Something has to stop the cross shafts of a toy car from sliding out sideways. Each shaft is a plain steel rod, 2 mm across and 75 mm long, turning in 2.3 mm holes in two steel strips. Measured from the car's middle, each strip's outer face is at 30.4 mm and the rod ends at 37.5.

The piece sits on the rod outside the strip, turns with it at up to about 6,500 rpm, and may rub on the steel. Total end float should be about 0.5 mm. Side forces from the belts are well under 1 N.

Ten-year-olds fit it with their fingers and take it off again to change a belt, over and over, without marking the rod. Leave them some rod end to hold. Four per car makes 200,000 a year.

A set screw would need a key and would mark the rod, so this is a plain ring of moulded polyurethane elastomer that grips by its own stretch. The 1.8 mm bore opens by 11 % on a 2 mm rod. I expect about 10 N to push it on or off, to be tested; that is easy for a child and far above the belts' side force. An elastomer also recovers after each removal.

It is 5 mm across, so it cannot enter the 2.3 mm hole, and 3 mm long. Set 0.25 mm off the strip on each side, it gives 0.5 mm of float and leaves 3.85 mm of rod to hold.

Both ends of the bore have a 0.3 mm chamfer, so it starts on the rod either way round. The outside has 1° of draft and a rounded edge at the narrow end.

The part in CadQuery (millimetres):

```python
"""Collar. Its axis is z; the wide end, on z = 0, faces the strip, 30.65 mm from the car's middle, and z points outward."""

import math
import cadquery as cq

LEAD_IN = 0.3
DRAFT = 1
COLLAR_D = 5
COLLAR_L = 3
COLLAR_BORE = 1.8  # soft: it is set and pulled off with about 10 N


def taper(length, draft=DRAFT):
    return length * math.tan(math.radians(draft))


bore = COLLAR_BORE / 2
collar = (
    cq.Workplane("XZ")
    .polyline([(bore, 0), (COLLAR_D / 2, 0), (COLLAR_D / 2 - taper(COLLAR_L), COLLAR_L), (bore, COLLAR_L)])
    .close()
    .revolve(360, (0, 0, 0), (0, 1, 0))
    .edges(cq.selectors.RadiusNthSelector(0))
    .chamfer(LEAD_IN)
    .faces(">Z")
    .edges(cq.selectors.RadiusNthSelector(-1))
    .fillet(LEAD_IN)
)

result = collar
```
